This pin joins an electrode wire to a lid socket that drops over it from above; 2,000 are needed a year. Heights are from the top of an M3 threaded insert, 4 mm long. The pin must clamp a stack of washers and wire 1.8 mm high onto the insert, and be tightened from above. With the lid on, the socket's mouth is at 2.3 mm. It is a cone that narrows from 9.5 to 5.1 mm over 4 mm, and a 4 mm metal bore begins at 10.8 mm. A four-leaf contact spring of 0.25 mm strip hangs from the pin's tip by a 1 mm hole. Its crown's underside is at 17.75 mm, its leaves bow outward, and their ends rest at 7.1 mm on a diameter of 3 mm. The pin carries 0.2 A beside salty buffer.

Stud, spanner grip and plug tip share one axis, so the pin is turned in one piece from 5.5 mm hexagon bar. Brass C260 is ductile enough for the 0.9 mm tip to be riveted over the spring, and nickel plating protects it from buffer splashes.

The M3 stud is 5.5 mm long. The stack takes 1.8 mm and 3.7 mm enters the insert, just short of its full length. A relief of 2.3 mm diameter under the head lets the thread run out, so that the head seats squarely.

The hexagon is 2.5 mm high and about 6.4 mm across corners. At its top the socket's cone is still about 7.3 mm wide, so the lid closes over it. Above a 3.9 mm collar the shank drops to 3 mm, where the leaves rest, and then tapers to 2.4 mm to let them flex inward.

CAD program (build123d, mm):

```python
"""Terminal pin, upright, with z = 0 at 0.7 mm below the top of the insert.

The tip is drawn as riveted, with its 2 mm head. Turn it as a plain peg, 0.9 mm in diameter and about 1.8 mm long from CROWN_Z,
so that it passes the spring's 1 mm hole; the head is formed after the spring is on.
"""

from build123d import *

BANANA_L = 19
COLLAR_D, ROOT_D, WAIST_D, CROWN_Z, RIVET_D, RIVET_HEAD = 3.9, 3, 2.4, 18.45, 0.9, 2
LEAF_T = 0.25
STEM = [(COLLAR_D / 2, 6), (ROOT_D / 2, 6.75), (ROOT_D / 2, 8.2), (WAIST_D / 2, CROWN_Z - 0.2), (WAIST_D / 2 - 0.2, CROWN_Z), (RIVET_D / 2, CROWN_Z)]
BANANA = [*STEM, (RIVET_D / 2, CROWN_Z + LEAF_T), (RIVET_HEAD / 2, CROWN_Z + LEAF_T), (RIVET_HEAD / 2, BANANA_L)]
HEX_AF, HEX_Z, HEX_H, STUD_D, STUD_L, RELIEF_D, RELIEF_L = 5.5, 2.5, 2.5, 3, 5.5, 2.3, 1.5


def turned(profile):
    """A solid about z, from its outline as (radius, z)."""
    with BuildPart() as part:
        with BuildSketch(Plane.XZ):
            Polygon((0, profile[0][1]), *profile, (0, profile[-1][1]), align=None)
        revolve(axis=Axis.Z)
    return part.part


banana = BANANA

stud, tip = STUD_D / 2, HEX_Z - STUD_L
with BuildPart() as pin:
    add(turned([(stud - 0.4, tip), (stud, tip + 0.4), (stud, HEX_Z - RELIEF_L), (RELIEF_D / 2, HEX_Z - RELIEF_L), (RELIEF_D / 2, HEX_Z), (COLLAR_D / 2, HEX_Z), *banana]))
    with BuildSketch(Plane.XY.offset(HEX_Z)):
        RegularPolygon(HEX_AF / 2, 6, major_radius=False)
    extrude(amount=HEX_H)

result = pin.part
```
